- Fixed base of a drone's rotor motor: it holds the stator and both shaft bearings. Heights are from its underside.
- It drops into a nylon housing of 43 mm bore and rests on a ledge of 40 mm inside diameter. Two M3 screws come up from below, 17 mm either side of the axis, and reach 4.5 mm in.
- Stator: 12 mm bore, 10 mm high, underside at 8.5 mm. Its coils hang 2.8 mm lower.
- Two 684 bearings (4 x 9 x 4 mm, inner ring 5.6 mm), one flush with the underside, the other with its top at 21.5 mm. Between their inner rings a 7 mm spacer turns with the shaft.
- The magnet bell turns around the stator, from 5.1 mm up.
- Three 1.5 mm motor leads and the cooling air pass through from below. Each lead has its own hole, lined with a glued-in nylon sleeve (8 x 9 x 4.5 mm) so that it can't chafe.
- Loads: 12 N of thrust along the axis, 0.35 N m of torque, at up to 4,300 rpm.
- 400 a year.

Bearings and stator must share one axis, because the magnets run close around the stator. So one turned piece carries all three. Aluminium 6061 is light and leads the windings' heat down into the flange.

The flange is 42.8 mm across and 4.5 mm thick, all of it thread for the two M3 screws. Its top stays 0.6 mm under the turning bell. A 15 mm shoulder lifts the stator to 8.5 mm, so the coils clear the flange by 1.2 mm.

The tube above is 12.02 mm for a light press in the stator. Each end is bored 8.995 mm for a bearing's outer ring. Between them the bore narrows to 7.5 mm, which backs the outer rings and stays clear of the inner ones, and of the spacer between them by 0.25 mm all round.

Six 9 mm holes on a 14 mm radius let air through, and three of them, lined with the nylon sleeves, also pass the leads. The two places in line with the screws stay solid.

The model, in OpenSCAD:

```openscad
// Motor seat.

$fn = 96;
eps = 0.01;

POD_D = 46;
POD_WALL = 1.5;
POD_BORE = POD_D - 2 * POD_WALL;
POD_SCREW_V = 17;

SEAT_T = 4.5;
SEAT_D = POD_BORE - 0.2;
SEAT_SHOULDER_D = 15;
SEAT_TOP = 21.5;
SEAT_RELIEF_D = 7.5;
SEAT_VENT_D = 9;
SEAT_VENT_R = 14;
SEAT_VENTS = [-45, 0, 45, 135, 180, 225];
MOTOR_BEARING = [4, 9, 4, 5.6];  // 684: bore, outside, width, inner ring
STATOR_BORE = 12;
STATOR_Z = 8.5;
PRESS = 0.02;
BEARING_PRESS = 0.005;

POD_SCREWS = [[0, POD_SCREW_V], [0, -POD_SCREW_V]];
SEAT_TUBE_R = (STATOR_BORE + PRESS) / 2;
SEAT_PROFILE = [
    [SEAT_TUBE_R - 0.4, SEAT_TOP],
    [SEAT_TUBE_R, SEAT_TOP - 0.4],
    [SEAT_TUBE_R, STATOR_Z],
    [SEAT_SHOULDER_D / 2, STATOR_Z],
    [SEAT_SHOULDER_D / 2, SEAT_T],
    [SEAT_D / 2, SEAT_T],
    [SEAT_D / 2, 0.4],
    [SEAT_D / 2 - 0.4, 0]
];

outside = MOTOR_BEARING[1] - BEARING_PRESS;
width = MOTOR_BEARING[2];
bearing_chamfer = 0.3;

// A round cutter from z0 to z1.
module bore(d, z0, z1) {
    translate([0, 0, z0])
        cylinder(d = d, h = z1 - z0);
}

// A bearing pocket going up from z = 0, chamfered at its mouth.
module bearing_pocket() {
    bore(outside, -eps, width);
    translate([0, 0, -eps])
        cylinder(r1 = outside / 2 + bearing_chamfer + eps, r2 = outside / 2,
                 h = bearing_chamfer + eps);
}

module seat() {
    difference() {
        rotate_extrude()
            polygon(concat([[0, SEAT_TOP]], SEAT_PROFILE, [[0, 0]]));

        bore(SEAT_RELIEF_D, -eps, SEAT_TOP + eps);
        bearing_pocket();
        translate([0, 0, SEAT_TOP])
            mirror([0, 0, 1])
                bearing_pocket();

        for (a = SEAT_VENTS)
            rotate([0, 0, a])
                translate([SEAT_VENT_R, 0, 0])
                    bore(SEAT_VENT_D, -eps, SEAT_TOP + eps);

        for (p = POD_SCREWS)
            translate(p)
                bore(3, -eps, SEAT_TOP + eps);
    }
}

seat();
```
